Work surface of a sequencing robot, under one pipettor. 300 a year.

- Datum: midway between walls 630 mm apart, 245 mm before the back wall. Side ledges have M4 threads at x ±301, y -222, 0, 222.
- Two tip racks, 127.76×85.48 mm, tips hanging through: (-228, 88), (113, 88).
- PCR plate, same footprint: (-61, -11). Its cycler hangs beneath on M4 screws at ±70, ±38 from there, 420 N each; its cover's 14 mm wide arm sweeps y 39 to 161.
- Two 91.4 mm square cartridges, lifted by fingers: (-232, -43), (-232, -155).
- Eight 10.8 mm wells, 18 mm apart along y: (67, -107).
- Three 122.4 mm centrifuge bowls, shaking on rubber: (165, -42), (165, -170), (-54, -163).
- Cover rails on top at x -145 and 23; magnet rail beneath at x 38.
- 6 kg of stations, 30 N tip pressing; alcohol, ultraviolet.

One pipettor must find every station, so a single plate locates all but the centrifuges. It is 6061-T6, 624 × 496 × 6 mm, milled and powder coated. Every opening and hole goes right through, so all can be cut from one side in one clamping.

Six millimetres gives an M4 thread 1.5 diameters of length, ample for the cycler's 420 N screws.

- **Bowls:** 125 mm openings leave 1.3 mm round each moving bowl. Between the two right-hand ones only a 3 mm web would remain, so a 40 × 20 mm cut removes its thinnest part.
- **Tip racks:** 110 × 74 mm openings let the tips hang through while the rack's rim is supported.
- **Cartridges:** 93 mm square openings, widened to 118 mm over a 44 mm length, give fingers 13 mm each side.
- **PCR plate:** a 128.4 × 86.2 mm opening with relieved corners and finger notches. A 28 mm slot behind it clears the cover's arm.
- **Wells:** one 144 × 14 mm slot takes all eight.

The part in FreeCAD (millimetres):

```python
"""Deck."""

import FreeCAD as App
import Part
from FreeCAD import Vector

X, Y, Z = Vector(1, 0, 0), Vector(0, 1, 0), Vector(0, 0, 1)
SIDES = (-1, 1)


def pos(x, y, z=0):
    return App.Placement(Vector(x, y, z), App.Rotation())


WALL_X = 315
DECK, DECK_T, DECK_FRONT, BACK = 188, 6, -252, 245
UNDER = DECK - DECK_T
CYCLER, STRIP, CHIP = pos(-61, -11, DECK), pos(67, -107, DECK), pos(-54, -163, DECK)
RECOVERY = [pos(165, -42, DECK), pos(165, -170, DECK)]
SPINDLES = [*RECOVERY, CHIP]
NESTS = [pos(-228, 88, DECK), pos(113, 88, DECK)]
BAYS = [pos(-232, -43, DECK), pos(-232, -155, DECK)]
SBS_NEST = (128.4, 86.2)
NEST_H = 13
BAY_POCKET = 92
BAY_H = 26
STRIP_PITCH = 18
STAND_H = 30
RETAINER_T = 2
BLOCK_FLANGE = 3
PELTIER_T = 4
SINK_BASE = 10
DISC_T = 0.4
BLOCK_FOOT = -DECK_T - RETAINER_T - BLOCK_FLANGE
SINK_TOP = BLOCK_FOOT - PELTIER_T
HOOD_TRAVEL = 112
CAM_X = 69
BOWL_D = 120
BOWL_T = 1.2
LID_PIN = 5
RECOVERY_EARS = (-50, 50)
RECOVERY_HINGE, CHIP_HINGE = pos(241, -106, DECK + LID_PIN), CHIP * pos(80, 0, LID_PIN)
TIP_HINGE = NESTS[0] * pos(0, 50, NEST_H + LID_PIN) * App.Placement(Vector(), App.Rotation(Z, 90))
HINGES = [*(RECOVERY_HINGE * pos(0, y) for y in RECOVERY_EARS), CHIP_HINGE]


def frame(origin, z, x=None):
    turn = App.Rotation(Z, z) if x is None else App.Rotation(x, z.cross(x), z, "ZXY")
    return App.Placement(Vector(*origin), turn)


def seats(way, points, within=App.Placement()):
    """Places for screws whose heads look along way."""
    return [within * frame(p, way) for p in points]


def square(a, b, z=0):
    return [(x * a / 2, y * b / 2, z) for x in SIDES for y in SIDES]


RAIL_9 = {"width": 9, "car_l": 28.9, "pitch": 20, "seat": 3}


class Guide:
    """A miniature ball rail. place lies on its seat under the carriage, with x along the travel."""

    def __init__(self, rail, place, travel, length, side=1):
        middle = place * pos(sum(travel) / 2, 0)
        count = int((length - 10) // rail["pitch"]) + 1
        holes = [((k - (count - 1) / 2) * rail["pitch"], 0, rail["seat"]) for k in range(count)]
        self.screws = seats(Z, holes[::2], middle)
        reach, beside = rail["car_l"] / 2 + 4.25, side * (rail["width"] / 2 + 4.75)  # M5 heads end the travel
        self.stops = seats(Z, [(travel[0] - reach, beside, 0), (travel[1] + reach, beside, 0)], place)


class Drive:
    """A NEMA 17 lead screw motor. place is its flange, with z along the screw."""

    def __init__(self, place):
        self.place = place

    def feet(self, stand):
        return seats(-Y, [(s * 14, stand - BRACKET_T, 16) for s in SIDES], self.place)


MAGNET_TRAVEL = (-81, 0)
BRACKET_T, STAND = 3, 26
HOOD_GUIDES = [Guide(RAIL_9, CYCLER * frame((s * 84, HOOD_TRAVEL, 0), Z, Y), (-HOOD_TRAVEL, 0), 145, -s) for s in SIDES]
MAGNET_GUIDE = Guide(RAIL_9, frame((38, 10, UNDER), -Z, Y), MAGNET_TRAVEL, 145)
HOOD_DRIVE = Drive(frame((CYCLER.Base.x, 190, UNDER - STAND), -Y, X))
MAGNET_DRIVE = Drive(frame((38, 88, UNDER - STAND), -Y, X))
CLIPS = {
    "cycler": frame((-162, 15, UNDER), -Z, Y), "peltier": frame((-135, -78, UNDER), -Z, X), "magnet": frame((10, 150, UNDER), -Z, X),
    "loop": frame((-125, 116, UNDER), -Z, X), "stand": frame((70, 45, UNDER), -Z, Y)}
# d, length, places
FIX = {
    "deck": (4, 12, seats(Z, [(s * 301, y, DECK) for s in SIDES for y in (-222, 0, 222)])),
    "stack": (4, 25, seats(-Z, square(140, 76, SINK_TOP - SINK_BASE - 2 * DISC_T), CYCLER)),
    "cams": (3, 12, seats(-Z, [(s * CAM_X, y, -DECK_T) for s in SIDES for y in (58, 72)], CYCLER)),
    "hood rails": (3, 8, [p for g in HOOD_GUIDES for p in g.screws]),
    "hood stops": (5, 5, HOOD_GUIDES[1].stops),
    "hood bracket": (4, 8, HOOD_DRIVE.feet(STAND)),
    "magnet rail": (3, 8, MAGNET_GUIDE.screws),
    "magnet stops": (5, 5, MAGNET_GUIDE.stops),
    "magnet bracket": (4, 8, MAGNET_DRIVE.feet(STAND)),
    "stand": (4, 35, seats(-Z, [(3, s * 80, -DECK_T - STAND_H) for s in SIDES], STRIP)),
    "bays": (3, 30, [p for b in BAYS for p in seats(-Z, square(60, 100, -DECK_T - BAY_H), b)]),
    "hinges": (3, 12, [p for h in HINGES for p in seats(-Z, [(9.5, s * 9, -LID_PIN - DECK_T) for s in SIDES], h)]),
    "tip hinge": (3, 25, seats(-Z, [(9.5, s * 9, -LID_PIN - NEST_H - DECK_T) for s in SIDES], TIP_HINGE)),
    "nests": (3, 12, [p for n in NESTS for p in seats(-Z, [(s * 45, s * 54, -DECK_T) for s in SIDES], n)]),
    **{f"{name} clip": (3, 6, [place * pos(0, 0, 2)]) for name, place in CLIPS.items()},
}
CLEARANCE = {3: 3.4, 4: 4.5}


def pad(size, r, place):
    """A block as thick as the deck, with round upright corners."""
    corner = Vector(place.Base.x - size[0] / 2, place.Base.y - size[1] / 2, UNDER)
    block = Part.makeBox(size[0], size[1], DECK_T, corner)
    if r:
        block = block.makeFillet(r, [e for e in block.Edges if e.BoundBox.ZLength > DECK_T / 2])
    return block


def disc(r, place):
    return Part.makeCylinder(r, DECK_T, Vector(place.Base.x, place.Base.y, UNDER))


def bore(places, d, depth):
    return [Part.makeCylinder(d / 2, depth, p.Base, p.Rotation.multVec(-Z)) for p in places]


def clear(*names):
    holes = []
    for d, length, places in map(FIX.get, names):
        holes += bore(places, CLEARANCE[d], length)
    return holes


def tap(*names):
    holes = []
    for d, length, places in map(FIX.get, names):
        holes += bore(places, d, length + 8)
    return holes


part = pad((2 * WALL_X - 6, BACK - 1 - DECK_FRONT), 3, pos(0, (BACK - 1 + DECK_FRONT) / 2))

openings = [disc(BOWL_D / 2 + BOWL_T + 1.3, p) for p in SPINDLES]
openings.append(pad((40, 20), 0, RECOVERY_HINGE * pos(-76, 0)))
openings += [pad((110, 74), 4, p) for p in NESTS]
for p in BAYS:
    openings.append(pad((BAY_POCKET + 1, BAY_POCKET + 1), 7, p))
    openings.append(pad((BAY_POCKET + 26, 44), 10, p))  # finger room
slot = 8 * STRIP_PITCH - 14
openings.append(pad((14, slot), 0, STRIP))
openings += [disc(7, STRIP * pos(0, s * slot / 2)) for s in SIDES]
openings.append(pad(SBS_NEST, 0, CYCLER))
openings += [disc(3.5, CYCLER * pos(*p)) for p in square(SBS_NEST[0] - 4, SBS_NEST[1] - 4)]
openings.append(pad((50, SBS_NEST[1] + 10), 4, CYCLER))  # finger room
openings.append(pad((28, 136), 4, CYCLER * pos(-4, 111)))  # for the heated cover's drive arm
part = part.cut(openings[0].multiFuse(openings[1:]).removeSplitter())

holes = clear("deck", "cams", "hinges", "tip hinge", "nests")
holes += tap("stack", "hood rails", "hood stops", "hood bracket", "magnet rail", "magnet stops", "magnet bracket", "stand", "bays",
             "cycler clip", "peltier clip", "magnet clip", "loop clip", "stand clip")
part = part.cut(holes)

result = part.removeSplitter()
Part.show(result)
```
